Each of a drone's four control surfaces swings on two 3 mm steel pins, and this small piece carries one pin's end in the fixed panel. It goes in from below after the panel is finished, must come out again for service, and has a pocket 6.3 mm long along the pin. Measured from the pin's axis, the panel offers a flat seat 1 mm down that faces the ground, with a 2.2 mm screw 9 mm ahead; the load is about 20 N, swinging 25° each way outdoors, and 480 are needed a year.

The surface can only be taken off if its bearing comes away from the panel, so this is a separate block with a screw ear. The load is light: 20 N on a 3 mm pin over 6 mm of length is 1.1 MPa. PA12 carries that against steel without a metal bush or oil. The pieces are small enough to be sintered in the gaps between larger parts.

The block is 6 mm along the pin, 8 mm fore and aft and 6 mm high, which leaves about 1.4 mm of wall above and below the 3.1 mm bore. The bore is drilled to size in a jig, as a sintered hole is too rough for a hinge.

The ear is 3 mm thick and reaches 13 mm ahead of the axis. Its top bears on the panel's seat and so sets the hinge's height; its underside lies 1 mm below the block's. A 2.4 mm hole clears the screw, which at 6.5 mm long bites 3.5 mm into the panel.

Bending sets the ear's thickness. The pocket is open below, so when the surface pulls the pin down, the ear alone holds the block. The edge of the screw's 4.2 mm head lies 6.9 mm ahead of the axis; there 20 N gives 138 N mm, which on a section of 6 x 2 mm would be 35 MPa. Sintered PA12 breaks at about 48 MPa, and under a load that keeps reversing it should see no more than about 20. At 3 mm the stress is 15 MPa.

The model, in FreeCAD:

```python
"""Hinge bearing."""

import FreeCAD as App
import Part
from FreeCAD import Vector

CLEAR_22 = 2.4
PIN_HOLE = (3.1, 13.5)
HINGE_W, HINGE_BOSS, HINGE_EAR, HINGE_SCREW_Y = 6, (8, 6), (13, 3), -9  # a screwed bearing at each end lets the surface come off
HINGE_SEAT = -1  # the panel's seat; the ear hangs below it

(length, height), (ear, ear_t) = HINGE_BOSS, HINGE_EAR

boss = Part.makeBox(HINGE_W, length, height, Vector(-HINGE_W / 2, -length / 2, -height / 2))
flange = Part.makeBox(HINGE_W, ear, ear_t, Vector(-HINGE_W / 2, -ear, HINGE_SEAT - ear_t))
bearing = boss.fuse(flange).removeSplitter()

pin_hole = Part.makeCylinder(PIN_HOLE[0] / 2, 2 * HINGE_W, Vector(-HINGE_W, 0, 0), Vector(1, 0, 0))
screw_hole = Part.makeCylinder(CLEAR_22 / 2, ear_t + 2, Vector(0, HINGE_SCREW_Y, HINGE_SEAT - ear_t - 1))
bearing = bearing.cut(pin_hole).cut(screw_hole)

result = bearing.removeSplitter()
Part.show(result)
```
